A cable chain follows the cross slide of a gantry and runs behind the beam, while the slide is in front. Something has to reach over the beam and hold the chain's moving end.

Take as datum the rear face of the slide's upright plate and the level on which the chain's end bracket sits. The plate offers two M4 threads on its centre line, 14 and 29 mm above that level. The bracket is 22 mm wide and needs two M3 threads on the same centre line, 91 and 99 mm behind the plate. Along the beam its floor reaches 5 mm to one side of these and 9.5 mm to the other.

The beam's switch and flag pass underneath, up to 18 mm below the bracket's level. Chain and cables load the end with less than 5 N, moving at 50 mm/s. Dry indoor use; 300 pieces a year.

One bend does the job: an upright flange on the plate and a flat leg over the beam. The sheet is 5052-H32, which bends well, 3 mm thick and 28 mm wide, cut by laser.

The leg is 108 mm long, 2 mm more than the bracket needs, and its 28 mm width carries the bracket's whole floor. Its underside lies 3 mm below the bracket's level, so about 15 mm stays free above the switch and flag.

With 5 N at 95 mm, the leg sags 5 x 95³ / (3 x 70,000 x 63 mm⁴) = 0.3 mm, which a chain doesn't notice.

The flange is 40 mm high, turned upward so that its two holes meet the threads above the leg. Three millimetres of sheet is little for an M3 thread, so the leg has two 4.2 mm holes for press-in nuts. The free corners are rounded to 2 mm, since hands and cables pass them.

The model, in CadQuery:

```python
"""Cable arm. Carries the chain's moving end over the beam. Its leg's underside lies on z = 0, so the bracket's level is z = 3; its flange lies on x = 0 against the upright plate"""

import cadquery as cq

CLEAR = {3: 3.4, 4: 4.5, 5: 5.5, 6: 6.6}
CLINCH_HOLE = 4.2
BASE_H = 20
CARRIAGE_TOP = 61
TOOL_HOLES = (60, 40)
Y_AT = 267
SEAT_FRONT = TOOL_HOLES[1] / 2 - BASE_H / 2  # the beam's front face, from the middle of the carriage under it
SEAT_BACK = SEAT_FRONT + BASE_H
ADAPTER_T = 10
BRIDGE_BACK = Y_AT + SEAT_BACK
Z_BACK = BRIDGE_BACK - CARRIAGE_TOP - ADAPTER_T
X_CHAIN = (16, 17)
ANCHOR_IN = 4
SHEET_CORNER = 2
X_LANE = 331
ARM_T, ARM_BEND, ARM_W, ARM_UP, ARM_SCREWS = 3, 4, 28, 40, (17, 32)  # from the bend's outer corner
ARM_FRONT = Z_BACK + ADAPTER_T
ARM_OUT = X_LANE + X_CHAIN[0] / 2 + 5 - ARM_FRONT


def anchor_spread(chain):
    """Where a chain bracket's two screws stand across it."""
    return [side * (chain[0] / 2 - ANCHOR_IN) for side in (-1, 1)]


ARM_NUTS = [(X_LANE - ARM_FRONT + across, 0) for across in anchor_spread(X_CHAIN)]


def angle_section(leg, flange, thickness, radius):
    """A bent sheet with its outer corner on the origin."""
    bend = thickness + radius
    return (
        cq.Workplane("XZ")
        .moveTo(bend, 0)
        .lineTo(leg, 0)
        .lineTo(leg, thickness)
        .lineTo(bend, thickness)
        .tangentArcPoint((thickness, bend), relative=False)
        .lineTo(thickness, flange)
        .lineTo(0, flange)
        .lineTo(0, bend)
        .tangentArcPoint((bend, 0), relative=False)
        .close()
    )


arm = (
    angle_section(ARM_OUT, ARM_UP, ARM_T, ARM_BEND)
    .extrude(ARM_W / 2, both=True)
    .edges("(|Z and >X) or (|X and >Z)")
    .fillet(SHEET_CORNER)
)

screw_holes = (
    cq.Workplane("YZ")
    .pushPoints([(0, z) for z in ARM_SCREWS])
    .circle(CLEAR[4] / 2)
    .extrude(ARM_T)
)
nut_holes = (
    cq.Workplane("XY")
    .pushPoints(ARM_NUTS)
    .circle(CLINCH_HOLE / 2)
    .extrude(ARM_T)
)

result = arm.cut(screw_holes).cut(nut_holes)
```
